Each front leg of a spray drone carries a work lamp, and this piece holds the lamp on from behind.

Take the leg's axis as datum.
- The leg is a coated 30 mm tube.
- The lamp's own saddle covers the front half of the tube. Its flat face stands 0.5 mm ahead of the axis and measures 58 mm across the leg by 36 mm along it.
- That face has four M4 threads, 24 mm either side of the axis and 10 mm above and below the middle. Cap screws, with 7 mm heads, come in from behind.
- Lamp and lens weigh 0.24 kg, about 35 mm ahead of the axis, and a hard landing adds 2 g.
- The lamp must not slip round the tube, nor its mount scratch the coating.
- Sun, pesticide, hosing. We need 4,000 a year.

With the lamp's own weight a hard landing makes 3 g, and even if all of it acted sideways, the lamp would turn on the tube with only 0.24 x 29.4 x 0.035 = 0.25 N m, so any real clamping holds it. What matters is that the screws squeeze the tube and don't just close a joint. The strap's flange therefore stops 0.5 mm behind the axis, which leaves 1 mm to the lamp's face for the screws to draw on. That gap must stay open, and the flange can't take an M4's usual 2 N m: two screws would pull 5 kN at 6.5 mm from the shell, and 5000 x 6.5 / (36 x 4² / 6) = 340 MPa breaks the nylon. Tighten them to 0.5 N m, which makes 85 MPa and still presses the strap on the tube with 2.5 kN. Nylon creeps and the leg shakes, so screws as lightly drawn as these go in with thread locker.

It is a half shell, 3 mm thick and 36 mm long, on a 4 mm flange that matches the saddle's 58 x 36 mm. The shell is 36 mm across, so the screw heads stand about 3 mm clear of it. The whole shape opens one way and comes out of a plain two-part mould with no slide. Square to the flange, the shell's two end faces would drag in the mould over their 17.5 mm, so they lean in by 1 degree, which takes 0.3 mm off each at the crown.

Glass-filled nylon is stiff enough to keep its grip and softer than the leg, so it doesn't cut the coating as a metal strap would.

The part in CadQuery (millimetres):

```python
"""Lamp strap."""

import cadquery as cq

DRAFT = 1  # on moulded and cast walls
SKID_D = 30
CLEAR = {2.5: 2.9, 3: 3.4, 4: 4.5, 5: 5.5, 6: 6.6, 8: 9}

LAMP_SADDLE, LAMP_SCREWS = (58, 36, 3), [(x, y) for x in (-24, 24) for y in (-10, 10)]

length, width, corner = LAMP_SADDLE
saddle = cq.Sketch().rect(length, width).vertices().fillet(corner)
envelope = (
    cq.Workplane("XY")
    .workplane(offset=-0.5)
    .placeSketch(saddle)
    .extrude(-19.5, taper=DRAFT)
)
flange = cq.Workplane("XY").rect(length + 4, width + 4).extrude(-4.5)

result = (
    cq.Workplane("XZ")
    .circle((SKID_D + 6) / 2)
    .extrude(20, both=True)
    .union(flange)
    .intersect(envelope)  # halves the shell and drafts its ends
    .cut(cq.Workplane("XZ").circle(SKID_D / 2).extrude(20, both=True))
    .cut(cq.Workplane("XY").pushPoints(LAMP_SCREWS).circle(CLEAR[4] / 2).extrude(-6))
)
```
